Needed: one wheel for three places in a walking toy, 240,000 a year.
- Hip, one: driven 20:1 by a single-start worm of module 1 and 20 mm pitch diameter. The axes cross at right angles, 20 mm apart. Stall gives 0.31 N m, or 31 N at the teeth.
- Throat, one: joins two cross-shaped shafts end to end. One reaches the wheel's middle; the other enters 4.6 mm from the far face. Torque 0.095 N m.
- Tail, two: roll on the floor beside a beam 9.8 mm high.
- Every shaft is a cross, 6.45 mm over its arms, which are 2 mm thick.
- The neighbours leave 10 mm of width.
- Children push it on and pull it off by hand, with 50 N at most, and it must not wander along the shaft.

A 20:1 ratio from a single-start worm fixes 20 teeth of module 1, so the wheel is 22 mm across and stands 6 mm clear of the tail beam. It is 9.8 mm wide.

Injection-moulded acetal suits slow greased running. The teeth are rounded off toward both faces, so that they mesh at right angles as well as in line. Full height remains over the middle 4.4 mm. Teeth are thinned by 0.25 mm for backlash, which leaves 1.42 mm at the root. With the whole load at one tip, 2.25 mm above the root, stall gives 6 × 31 × 2.25 / (4.4 × 1.42²) = 47 MPa there. Acetal yields at about 65 MPa, so a tooth holds, but with little to spare for a notch, which a sharp root would be. The roots are therefore rounded to 0.3 mm: by Dolan and Broghamer's formula the stress there then rises only 1.22 times, to 57 MPa. The worm's thread ends 0.25 mm above the root and clears the rounding.

The cross bore, 6.55 by 2.06 mm, clears the shaft and drives it by the arms' flanks. Only small pads at 6.35 mm grip, about 30 N by estimate; the tightest may pass the 50 N asked, so this must be tested. They sit in two rows, 4 mm either side of the middle, so in the throat each shaft end gets its own row. A groove 3 mm deep in each face thins the body between hub and rim.

CAD program (build123d, mm):

```python
"""Small gear."""

import math
from build123d import *

PITCH = 10
BAR = 9.8  # the wheel's width: 0.2 of play in the 10 that its neighbours leave
HALF = BAR / 2
DRAFT = 1
BORE = 6.7
RIB_WIDTH = 0.7
JOURNAL = BORE - 0.25  # the shaft, over its arms
POCKET_FLOOR = 1.9
POCKET_RING = 5.02
POCKET_DRAFT = 2.6
AXLE = JOURNAL
SOCKET, SOCKET_RIB = AXLE + 0.1, 2.06  # the cross bore clears it, and drives it by the flanks
SOCKET_GRIP, GRIP_LENGTH, GRIP_RAMP = 0.1, 1, (0.15, 0.35)  # only short pads grip it, so that a gear goes on and off with about 30 N
GEAR_GRIPS = (-4, 4)
MODULE = 1
SMALL_TEETH = 20
BACKLASH = 0.25
ROOT_RADIUS = 0.3  # a sharp root would be a notch, and stall leaves little to spare for one
PRESSURE_ANGLE = 20
CUT = Mode.SUBTRACT


def polar(radius, degrees):
    return Vector(radius * math.cos(math.radians(degrees)), radius * math.sin(math.radians(degrees)))


def lean(height, degrees=DRAFT):
    return abs(height) * math.tan(math.radians(degrees))


def outline(points, plane=Plane.XY):
    return plane * Face(Wire.make_polygon([(*p, 0) for p in points]))


def turned(profile):
    """A solid of revolution about z from (radius, z) corners."""
    return Solid.revolve(outline(profile, Plane.XZ), 360, Axis.Z)


def post(x, y, d, z0, z1, degrees=DRAFT):
    """A drafted boss, d across at z0."""
    return Pos(x, y) * turned([(0, z0), (d / 2, z0), (d / 2 - lean(z1 - z0, degrees), z1), (0, z1)])


def block(x0, x1, y0, y1, z0, z1, radius=0, degrees=DRAFT):
    """A drafted block, of the given size at z0 and smaller toward z1."""
    wires = []
    for z, less in ((z0, 0), (z1, lean(z1 - z0, degrees))):
        face = outline([(x0 + less, y0 + less), (x1 - less, y0 + less), (x1 - less, y1 - less), (x0 + less, y1 - less)], Plane.XY.offset(z))
        wires.append((face.fillet_2d(radius - less, face.vertices()) if radius else face).outer_wire())
    return Solid.make_loft(wires, ruled=True)


def cross_bore(more=0):
    return cross(SOCKET + more, SOCKET_RIB + more).face()


def grips(*heights):
    """At each height two pads, in opposite arms of a cross bore and led in from both sides; their crests are parts of one cylinder."""
    crest, half, (deeper, long) = (AXLE - SOCKET_GRIP) / 2, GRIP_LENGTH / 2, GRIP_RAMP
    band = turned([(crest, -half), (crest + deeper, -half - long), (crest + deeper, half + long), (crest, half)])
    pads = band & block(-RIB_WIDTH / 2, RIB_WIDTH / 2, -HALF, HALF, -HALF, HALF, degrees=0)
    return [Pos(0, 0, z) * pad for z in heights for pad in pads.solids()]


def cross(span, rib):
    with BuildSketch() as section:
        Rectangle(span + 1, rib)
        Rectangle(rib, span + 1)
        Circle(span / 2, mode=Mode.INTERSECT)
    return section.sketch


def gear_outline(teeth, module, tip, root, thickness, turn=0):
    """Involute teeth between two radii, the first on +x; thickness at the pitch circle. Below the base circle the flanks are radial."""
    pitch, alpha = teeth * module / 2, math.radians(PRESSURE_ANGLE)
    base = pitch * math.cos(alpha)

    def half(radius):
        roll = math.acos(min(base / radius, 1))
        return math.degrees(thickness / (2 * pitch) + math.tan(alpha) - alpha - math.tan(roll) + roll)

    start, edges = max(base, root), []
    flank = (start, start + 0.4 * (tip - start), tip)
    for k in range(teeth):
        at = turn + k * 360 / teeth
        rise, fall = ([polar(r, at + way * half(r)) for r in flank] for way in (-1, 1))
        foot, heel, ahead = (polar(root, a) for a in (at - half(start), at + half(start), at + 360 / teeth - half(start)))
        edges += [Edge.make_three_point_arc(*rise), Edge.make_line(rise[2], fall[2]), Edge.make_three_point_arc(*fall[::-1]), Edge.make_line(heel, ahead)]
        if root < base:
            edges += [Edge.make_line(foot, rise[0]), Edge.make_line(fall[0], heel)]
    return Face(Wire(edges))


def prism(face, z0, z1):
    return Solid.extrude(Pos(0, 0, z0) * face, (0, 0, z1 - z0))


def both_faces(room, standing):
    """Coring from both faces of the wheel: a drafted room, less what stands in it."""
    pockets = [solid for solid in room.cut(*standing).solids() if solid.volume > 6]
    return pockets + [solid.mirror(Plane.XY) for solid in pockets]


def ring(x, y, radius=POCKET_RING):
    return post(x, y, 2 * radius, POCKET_FLOOR - 0.2, HALF + 0.4, POCKET_DRAFT)


def tooth_foot(body, flank):
    """Rounds both roots of the tooth on +x, along a body of (radius, z) corners; flank is the angle from the tooth's middle to its radial flank."""
    sunk, wires = ROOT_RADIUS - 0.01, []  # the rounding starts just under both surfaces, so that it fuses cleanly
    for radius, z in [(r, -h) for r, h in body[::-1]] + body:
        aside = flank + math.degrees(math.asin(sunk / (radius + sunk)))
        left, right = ([polar(radius + sunk, way * aside) + polar(ROOT_RADIUS, way * a) for a in (aside + 180, (aside + flank) / 2 + 225, flank + 270)] for way in (1, -1))
        edges = [Edge.make_three_point_arc(*left), Edge.make_line(left[2], right[2]), Edge.make_three_point_arc(*right[::-1]), Edge.make_line(right[0], left[0])]
        wires.append(Pos(0, 0, z) * Wire(edges))
    return Solid.make_loft(wires, ruled=True)


def kit_gear(teeth, face_radius, land):
    """Teeth that are rounded off toward both faces, so that they mesh in line or at right angles."""
    pitch = teeth * MODULE / 2
    tip, root = pitch + MODULE, pitch - 1.25 * MODULE

    def both(half):
        return turned([(0, -half[-1][1]), *[(r, -z) for r, z in half[::-1]], *half, (0, half[-1][1])])

    crown = both([(tip - 0.02, land), (tip - 0.9, land + 1.3), (face_radius + 0.8, HALF - 0.1)])
    body = [(root, land - 0.4), (face_radius + 0.3, HALF - 1.4), (face_radius, HALF)]
    thickness, alpha = math.pi * MODULE / 2 - BACKLASH, math.radians(PRESSURE_ANGLE)
    foot = tooth_foot(body, math.degrees(thickness / (2 * pitch) + math.tan(alpha) - alpha))
    feet = [Rot(0, 0, k * 360 / teeth) * foot for k in range(teeth)]
    blades = prism(gear_outline(teeth, MODULE, tip + 0.1, face_radius - 0.2, thickness), -PITCH, PITCH).fuse(*feet) & crown
    return blades + both(body)


with BuildPart() as part:
    add(kit_gear(SMALL_TEETH, 6.8, 2.2))
    add(both_faces(post(0, 0, 11.8, HALF + 0.2, POCKET_FLOOR), [ring(0, 0, 4.4)]), mode=CUT)
    extrude(cross_bore(), PITCH, both=True, mode=CUT)
    add(grips(*GEAR_GRIPS))

result = part.part
```
